On top of a robot's elbow sits a flat-bottomed sheet box with terminals. The front one of its two supports also holds the cables that pass there.

Coordinates in mm from the elbow axis: x forward, y to the left. Cable directions are anticlockwise from x, seen from above.
- Arm: a flat boss with two M12 threads at (247, 0) and (283, 0), 22 deep. The screws also pass the box's floor, which lies on the support.
- Above, through the box's floor: hose guide at (280, −72), hose at 18°, M6 screws 88 apart.
- Below: loom clamps at (385, −125), 75°, and (280, 185), 0°, M6 screws 46 apart; conduit clamp at (452, −195), 125°, M6 screws 88 apart.
- Each screw pair is centred on its point, square to its cable.

It carries half of a 19 kg box, and each cable may pull with 200 N. Fitters' hands come near it. 1,500 a year.

Boss, box floor and all four cable holders share two parallel planes, so a flat plate does the whole job. It is laser-cut from 12 mm 6061-T6.

A strip 105 mm wide runs across the arm under the box, from the left-hand loom clamp to the boss and the hose guide. From there an arm reaches forward and to the right, out to the other loom clamp and the conduit clamp. At its root it is about 108 mm wide: 200 N on each of its clamps, some 180 and 85 mm out, gives 53 N m and 20 MPa, which is little for this alloy.

The 12 mm also gives the M6 screws two diameters of thread, tapped straight through, so no nuts are needed under the box. Two 13.5 mm holes pass the M12 screws, which clamp box, plate and boss together.

Aluminium keeps the weight on the elbow low. The edges are brushed for the fitters' hands, and the plate is powder-coated.

The part in FreeCAD (millimetres):

```python
"""Front box bracket."""

import math
import FreeCAD as App
import Part
from FreeCAD import Vector

CLEARANCE = {3: 3.4, 4: 4.5, 5: 5.5, 6: 6.6, 8: 9, 10: 11, 12: 13.5, 16: 17.5, 20: 22, 24: 26}
EDGE_BREAK = 0.3  # on cut edges that a hand meets


def facing(way, x, y, turn):
    """The placement at a point, turned about an axis that is "+z" or "-z"."""
    normal = Vector(0, 0, 1 if way[0] == "+" else -1)
    return App.Placement(Vector(x, y, 0), App.Rotation(normal, turn))


def outline(points):
    """A face through (x, y, corner radius)."""
    corners = [Vector(x, y, 0) for x, y, radius in points]
    arcs = []
    for i, (x, y, radius) in enumerate(points):
        corner = corners[i]
        back = (corners[i - 1] - corner).normalize()
        ahead = (corners[(i + 1) % len(corners)] - corner).normalize()
        half = back.getAngle(ahead) / 2
        inward = (back + ahead).normalize()
        reach = radius / math.tan(half)
        arcs.append((corner + back * reach,
                     corner + inward * (radius / math.sin(half) - radius),
                     corner + ahead * reach))
    edges = []
    for i, (start, middle, end) in enumerate(arcs):
        edges.append(Part.Arc(start, middle, end).toShape())
        edges.append(Part.LineSegment(end, arcs[(i + 1) % len(arcs)][0]).toShape())
    return Part.Face(Part.Wire(edges))


def holes(points, d):
    """Drills through the foot."""
    return [Part.makeCylinder(d / 2, FOOT_T + 2, Vector(x, y, -1)) for x, y in points]


def screws(place, pitch):
    """The two screws of a clamp, across its cable."""
    ends = [place.multVec(Vector(0, y, 0)) for y in (-pitch / 2, pitch / 2)]
    return [(p.x, p.y) for p in ends]


# Screw pitches of the clamps
CONDUIT_CLAMP = 88
LOOM_CLAMP = 46
LOAD_SCREWS = [(265 + u, 0) for u in (-18, 18)]
FOOT_T = 12
ARM_CLAMPS = {"loom": facing("-z", 385, -125, -75), "dress": facing("-z", 452, -195, -125),
              "front": facing("-z", 280, 185, 180)}
HOSE_SEAT = facing("+z", 280, -72, 18)  # the guide through which the wrist draws the hose out of its loop
FRONT_FOOT = [(225, 222, 10), (225, -110, 20), (365, -240, 20), (520, -232, 12),
              (520, -155, 12), (430, -105, 20), (330, -60, 30), (330, 222, 10)]

# Threads are plain, at the major diameter.
FRONT_FOOT_HOLES = holes(LOAD_SCREWS, CLEARANCE[12]) + holes(screws(HOSE_SEAT, CONDUIT_CLAMP), 6)
for name, pitch in (("loom", LOOM_CLAMP), ("dress", CONDUIT_CLAMP), ("front", LOOM_CLAMP)):
    FRONT_FOOT_HOLES += holes(screws(ARM_CLAMPS[name], pitch), 6)

piece = outline(FRONT_FOOT).extrude(Vector(0, 0, FOOT_T))
rims = [e for e in piece.Edges if e.BoundBox.ZLength < 0.01]
piece = piece.makeChamfer(EDGE_BREAK, rims)

result = piece.cut(FRONT_FOOT_HOLES)
Part.show(result)
```
